We need the part that carries a chiller's fan behind its condenser and makes the fan draw through all the fins. Positions are in mm from the middle of the fin pack's rear face: x across, y to the rear, z up.
- The fin pack is 189 mm wide and 270 mm high. Its thin fins must not be touched.
- Steel end plates stand at x = ±95. Each has 4 mm screw holes at y = 11, z = ±110, reached from outside.
- The fan's front face lies at y = 26. Its frame is 180 mm square, its rotor's opening is 174 mm across, and its M5 screws are at x and z = ±76.
- The fan weighs 1.4 kg and runs whenever the machine cools.
- Air is at room temperature or somewhat warmer, and dusty.
- 1,500 chillers a year, one in each.

Air must come from the whole fin face and leave through a round opening, so the part is a shallow tray with a hole in its floor. Galvanised sheet, 1 mm thick, is laser-cut and folded on four sides. It needs no forming die and no paint.

The tray is 190 mm wide and 270 mm high: it fills the space between the end plates and covers the fins from top to bottom. At 25.5 mm deep, its edge stops 0.5 mm short of the fins, so little air slips past and nothing rubs. The floor stands 25 mm behind the fins, which lets air from the corners flow in toward the 172 mm opening.

The fan hangs on four 5.5 mm holes. The side flanges have four 2.7 mm pilot holes for tapping screws from outside. Each of these carries 1.4 × 9.81 / 4 = 3.4 N of the fan's weight. The folded edges also stiffen the floor round its large opening.

The part in CadQuery (millimetres):

```python
"""Shroud.

The origin is the middle of the floor's rear face, 26 mm behind the fins; x runs across, y up and z forward, toward the fins.
CORE_Y, FAN_Y and SHROUD_SCREW_Y are places along the chiller's depth, counted to the rear; the fins' rear face is at -194 there.
"""

import math

import cadquery as cq

SKIN = 1
PANEL_GAP = 0.5
PILOT = 2.7
M5_CLEAR = 5.5
FIN_SIZE = (32, 270)
CORE_Y = -210
CORE_HALF = 95
FAN_Y = -168
SHROUD_SCREW_Y, SHROUD_SCREW_V = -183, (-110, 110)
FAN_BORE = 172
FAN_SCREWS = [(u, v) for u in (-76, 76) for v in (-76, 76)]


def flange(length, leg, t=SKIN):
    """A bend and its leg, rising from an edge that lies along x."""
    s = math.sqrt(0.5)
    return (
        cq.Workplane("YZ")
        .moveTo(0, 0)
        .threePointArc((2 * t * s, 2 * t * (1 - s)), (2 * t, 2 * t))
        .lineTo(2 * t, 2 * t + leg)
        .lineTo(t, 2 * t + leg)
        .lineTo(t, 2 * t)
        .threePointArc((t * s, t * (2 - s)), (0, t))
        .close()
        .extrude(length / 2, both=True)
    )


def tray(w, d, h, t=SKIN, sides=(0, 90, 180, 270)):
    part = cq.Workplane("XY").box(w - 4 * t, d - 4 * t, t, centered=(True, True, False))
    for turn in sides:
        length, reach = (d, w) if turn % 180 else (w, d)
        side = flange(length - 4 * t, h - 2 * t, t).translate((0, reach / 2 - 2 * t, 0))
        part = part.union(side.rotate((0, 0, 0), (0, 0, 1), turn))
    return part


fan_bore = cq.Workplane("XY").circle(FAN_BORE / 2).extrude(5, both=True)
fan_screws = cq.Workplane("XY").pushPoints(FAN_SCREWS).circle(M5_CLEAR / 2).extrude(5, both=True)
side_screws = (
    cq.Workplane("YZ")
    .pushPoints([(v, FAN_Y - SHROUD_SCREW_Y) for v in SHROUD_SCREW_V])
    .circle(PILOT / 2)
    .extrude(CORE_HALF + 5, both=True)
)

shroud = (
    tray(2 * CORE_HALF, FIN_SIZE[1], FAN_Y - CORE_Y - FIN_SIZE[0] / 2 - PANEL_GAP)
    .cut(fan_bore)
    .cut(fan_screws)
    .cut(side_screws)
)

result = shroud
```
